In the side of a robot's aluminium elbow housing is an opening of 156 x 82 mm, corner radius 10, through which a motor is changed, and this part closes it against coolant mist to IP54. It lies on a 1 mm rubber gasket in a flat machined recess of 182 x 108 mm, corner radius 21, with M4 threads at (±60, ±47), (0, ±47) and (±84, 0) from the opening's centre. The elbow swings at the end of the arm, so weight counts, and technicians will take the part off with hand tools; the yearly need is 300.

A flat plate does this job. Aluminium 5052 doesn't rust when its coating is scratched at the screws, and at 3 mm thick the plate weighs about 150 g; steel of that thickness would be nearly three times as heavy on a moving joint.

It is laser-cut to 180 x 106 mm with 20 mm corners, which leaves 1 mm all round in the recess and overlaps the opening by 12 mm on every side. The eight 4.5 mm holes lie in the middle of that band, 6 mm from either edge, so the gasket is pressed evenly on both sides of each screw. The longest gap between screws is 60 mm, which the 3 mm plate has to bridge without lifting. Deburring and powder coating finish it.

CAD program (CadQuery, mm):

```python
"""J4 hatch."""

import math
import cadquery as cq

CLEARANCE = {3: 3.4, 4: 4.5, 5: 5.5, 6: 6.6, 8: 9, 10: 11, 14: 15.5, 16: 18}


def polar(r, angle):
    return (r * math.cos(math.radians(angle)), r * math.sin(math.radians(angle)))


def ring(count, pcd, start=0):
    return [polar(pcd / 2, start + 360 * k / count) for k in range(count)]


def corners(w, h):
    return [(w / 2, h / 2), (-w / 2, h / 2), (-w / 2, -h / 2), (w / 2, -h / 2)]


J4_HATCH = dict(cover=(180, 106), r=20, t=3,
                screws=[*corners(120, 94), *ring(2, 94, 90), *ring(2, 168)])


def plate(hatch):
    return (
        cq.Workplane("XY")
        .box(*hatch["cover"], hatch["t"], centered=(True, True, False))
        .edges("|Z")
        .fillet(hatch["r"])
        .faces(">Z")
        .workplane(origin=(0, 0, 0))
        .pushPoints(hatch["screws"])
        .hole(CLEARANCE[4])
    )


result = plate(J4_HATCH)
```
